- Supply wires must cross above a robot's drive wheel. This part carries them and keeps them off the tyre.
- Datum: x outward from the robot's centre line, y from the axle, z from the floor, in mm.
- Tyre: 200 diameter, x 275 to 325, top at z 200. It rises by up to 10 on bumps.
- Support: a deck inboard of the wheel, top at z 190, ending at x 270, with M4 threads at x 258, y ±40.
- Over the right wheel three wire runs lie side by side along y. They come down from z 244 behind the wheel, and slope on down before it. Over the left wheel lies only one, which slopes down before and behind it.
- The outer shell leaves room up to z 260.
- Load: the wires' weight and vibration.
- 2,000 a year.

The raised tyre reaches z 210, so the roof lies at z 213. It must be held from the inboard side alone: a foot on the deck, a short wall at the deck's edge, 5 mm from the tyre, and a roof out to x 328, 3 mm past the tyre's outer face.

All of this folds from one laser-cut blank of 1.5 mm S235, zinc-plated. The sheet needs four bends: foot, wall and two flaps. The flaps fall at 35° before and behind the roof and end about 93 mm from the axle, so sagging wires slide down them and not onto the tread. They start 4 mm outboard of the wall, which keeps their bends apart from the wall's.

The roof is 120 mm long at the wall, and 128 between the flaps' bends. Pairs of slots at x 283, 299 and 316 hold a cable tie for each run, at y ±35.

The model, in CadQuery:

```python
"""Wheel guard."""

import math
import cadquery as cq

SIDES = (-1, 1)  # left, right
RAIL_TOP = 185
DECK_T = 5
DECK_TOP = RAIL_TOP + DECK_T
GUARD_X, GUARD_Z, GUARD_T, GUARD_HALF, GUARD_LANES, GUARD_TIES = (251, 270, 328), 213, 1.5, 60, (283, 299, 316), (-35, 35)
FLAP_L, FLAP_ANGLE, FLAP_INSET = 36, 35, 4
GUARD_SCREWS = [(258, -40), (258, 40)]
CLEAR = {3: 3.4, 4: 4.5, 5: 5.5, 6: 6.6, 8: 9, 10: 11}


def polar(radius, angle, about=(0, 0)):
    return about[0] + radius * math.cos(math.radians(angle)), about[1] + radius * math.sin(math.radians(angle))


def mirrored(half):
    """Corners on +x, and their images on -x."""
    return half + [(-p[0], *p[1:]) for p in half[::-1]]


def tie_slots(plane, spots, turn=0, bridge=7, width=3.2):
    """Pairs of slots drawn on a workplane, each leaving a bridge for a cable tie."""
    centres = [polar(s * (bridge + width) / 2, turn + 90, spot) for spot in spots for s in SIDES]
    return plane.pushPoints(centres).slot2D(8, width, turn)


def bend(sheet, inside, outside, t):
    """Round the folds of a sheet, given the midpoints of their edges; inside radii are one thickness."""
    for spots, radius in ((inside, t), (outside, 2 * t)):
        for spot in spots:
            sheet = sheet.edges(cq.selectors.NearestToPointSelector(spot)).fillet(radius)
    return sheet


foot, wall, edge = GUARD_X
root = (GUARD_HALF + FLAP_INSET, GUARD_Z)
back, top = wall - GUARD_T, GUARD_Z + GUARD_T

guard = (
    cq.Workplane("XZ", origin=(0, GUARD_HALF, 0))
    .polyline([
        (foot, DECK_TOP), (wall, DECK_TOP), (wall, GUARD_Z), (edge, GUARD_Z),
        (edge, top), (back, top), (back, DECK_TOP + GUARD_T), (foot, DECK_TOP + GUARD_T),
    ])
    .close()
    .extrude(2 * GUARD_HALF)
)
guard = bend(
    guard,
    [(back, 0, DECK_TOP + GUARD_T), (wall, 0, GUARD_Z)],
    [(wall, 0, DECK_TOP), (back, 0, top)],
    GUARD_T,
)

tip = polar(FLAP_L, -FLAP_ANGLE, root)
tip_top = polar(GUARD_T, 90 - FLAP_ANGLE, tip)
root_top = (root[0] + GUARD_T * math.tan(math.radians(FLAP_ANGLE / 2)), top)
flap_start = wall + FLAP_INSET
flap_mid = (flap_start + edge) / 2
flaps = (
    cq.Workplane("YZ", origin=(flap_start, 0, 0))
    .polyline(mirrored([root, tip, tip_top, root_top]))
    .close()
    .extrude(edge - flap_start)
)
flaps = bend(
    flaps,
    [(flap_mid, s * root[0], root[1]) for s in SIDES],
    [(flap_mid, s * root_top[0], root_top[1]) for s in SIDES],
    GUARD_T,
)

slots = tie_slots(
    cq.Workplane("XY", origin=(0, 0, GUARD_Z)), [(x, y) for x in GUARD_LANES for y in GUARD_TIES], 90
).extrude(GUARD_T)
screws = (
    cq.Workplane("XY", origin=(0, 0, DECK_TOP))
    .pushPoints(GUARD_SCREWS)
    .circle(CLEAR[4] / 2)
    .extrude(GUARD_T)
)

result = guard.union(flaps).cut(slots).cut(screws)
```
